Each end of a permanent-magnet rotor needs a ring from which metal can be drilled to balance it. Zero is the end face of the magnets and their core.

The shaft is 18.04 mm there, and the ring must stay put on it without a key. A glass-fibre band wraps the magnets at 35.4 mm inside diameter; it runs on over the ring for 2 mm and is bonded to it. At one end the shaft's collar leaves exactly 3 mm for the ring; the other end takes the same piece. The ring must not draw flux from the magnets' ends.

Allow for a correction of 6 g mm at each end. The rotor turns at 3000 r/min and may reach 120 °C. Two go into each motor, so 12,000 a year.

A steel ring would lead flux from one magnet to the next around their ends, so this one is brass. C360 also turns and drills cleanly, and it is dense enough for small holes to count.

It is 3 thick and 35.3 across, which leaves 0.05 a side for the band's bond. The 18 mm bore is 0.04 smaller than the shaft and holds by that press, without a key. A chamfer of 0.5 at both ends of the bore leads it on either way round, so one piece serves both ends.

Correction is drilled into the open face. A flat-bottomed hole of 5 mm, 2 deep at radius 14, removes 0.33 g, or 4.7 g mm. It takes an end mill: the point of an ordinary drill is 1.5 long, and would come out 0.5 beyond the ring, in the core and magnets. Two neighbouring holes give about 9 g mm, against the 6 asked.

The rings are turned from thick brass tube, bored to 18 H6 for the press, parted and faced.

CAD program (CadQuery, mm):

```python
"""Balancing ring."""

import cadquery as cq

LEAD = 0.5  # lead-in chamfers
GLUE = 0.05  # bond line
ROTOR_D = 36
BAND_T = 0.3
BALANCE_T = 3
MAGNET_D = ROTOR_D - 2 * BAND_T
BALANCE_D = MAGNET_D - 2 * GLUE
CORE_BORE = 18


result = (
    cq.Workplane("XY")
    .circle(BALANCE_D / 2)
    .circle(CORE_BORE / 2)
    .extrude(BALANCE_T)
    .edges("%CIRCLE")
    .edges(cq.selectors.RadiusNthSelector(0))
    .chamfer(LEAD)
)
```
